- A bearing that passes a spring's force through a link's wall to the knuckle inside, so that the joint has steady friction.
- Datum: the wall's inner face. The wall is 2 mm thick with a 9 mm reamed hole; the knuckle's flat face is 1.5 mm inward.
- A 5.95 mm steel pin runs through the middle.
- Outside the wall a steel shim, 12 mm across, pushes inward with 240 N. None of that may end on the wall, even after some wear.
- Radial load up to 250 N; slow swinging through 75°, dusty air, no regular greasing.
- Quantity: 600 a year, two in each machine.

The sleeve has to slide in the wall, not sit tight in it. Its body is therefore 8.95 mm in the 9 mm hole, and its end stands 0.4 mm outside the wall. The shim meets the sleeve first, and 0.4 mm can wear away before it touches the link.

Inside, a 15 mm flange rubs on the knuckle. It is 1.2 mm thick in a 1.5 mm gap, so 0.3 mm stays free behind it and the link's width tolerance cannot jam the joint. The 240 N on the flange's 148 mm² gives 1.6 MPa.

Acetal runs dry on steel and aluminium and takes the radial load: 250 / (8.95 × 2) = 14 MPa in the wall. It is turned from rod and the bore reamed to 6 mm for the pin. For 600 small rings a year a mould is not worth making. Small bevels on the outer end ease it into the hole.

The model, in build123d:

```python
"""Tie sleeve."""

import math
from build123d import *

KNUCKLE_W = 26
TIE_W = 33
TIE_T = 2
PIN_D = 6
PIN_PLAY = 0.05
SLEEVE_D, SLEEVE_PRESS, SLEEVE_FLANGE, SLEEVE_FLOAT, SLEEVE_PROUD = 9, 0.08, 15, 0.3, 0.4  # acetal bushes
SLEEVE_PRESSED_BORE, SLEEVE_MOUTH = 6.1, 0.3  # bore and lead-in of the bushes that are pressed in, which closes them to a running fit on the pin


def chain(steps):
    """A face from arcs (start, middle, end) and points, with straight lines between them."""
    edges = []
    for step, after in zip(steps, steps[1:] + steps[:1]):
        if len(step) == 3 and (step[0] - step[2]).length > 1e-6:
            edges.append(Edge.make_three_point_arc(*step))
        if (step[-1] - after[0]).length > 1e-6:
            edges.append(Edge.make_line(step[-1], after[0]))
    face = Face(Wire(edges))
    return face if face.normal_at().Z > 0 else -face


def outline(*corners):
    """A face through corners (x, y) or (x, y, radius)."""
    points, steps = [Vector(c[0], c[1]) for c in corners], []
    for k, corner in enumerate(corners):
        here = points[k]
        if len(corner) == 2 or not corner[2]:
            steps.append((here,))
            continue
        back, ahead = (points[k - 1] - here).normalized(), (points[(k + 1) % len(points)] - here).normalized()
        half = math.radians(back.get_angle(ahead)) / 2
        leg, bulge = corner[2] / math.tan(half), corner[2] / math.sin(half) - corner[2]
        steps.append((here + back * leg, here + (back + ahead).normalized() * bulge, here + ahead * leg))
    return chain(steps)


def turned(*corners, mode=Mode.ADD):
    """Revolves the half section (radius, z[, fillet]) about Z."""
    revolve(Plane.XZ * outline(*corners), Axis.Z, mode=mode)


def bush_section(width, wall, floating=False):
    """In a link's wall, below z = 0; its flange reaches the knuckle. A floating one slides in the wall and stands out of it, so that the springs press on the knuckle and not on the link"""
    r, flange = (SLEEVE_D + (-PIN_PLAY if floating else SLEEVE_PRESS)) / 2, (width - KNUCKLE_W) / 2 - wall
    end, seat = (-wall - SLEEVE_PROUD, SLEEVE_FLOAT) if floating else (0.2 - wall, 0)
    inside = (PIN_D if floating else SLEEVE_PRESSED_BORE) / 2
    mouth = [(inside, end)] if floating else [(inside, end + SLEEVE_MOUTH), (inside + SLEEVE_MOUTH, end)]
    return [*mouth, (r - 0.2, end), (r, end + 0.2), (r, seat), (SLEEVE_FLANGE / 2, seat), (SLEEVE_FLANGE / 2, flange), (inside, flange)]


def make_link_bush(*sizes):
    with BuildPart() as bush:
        turned(*bush_section(*sizes))
    return bush.part


result = make_link_bush(TIE_W, TIE_T, True)
```
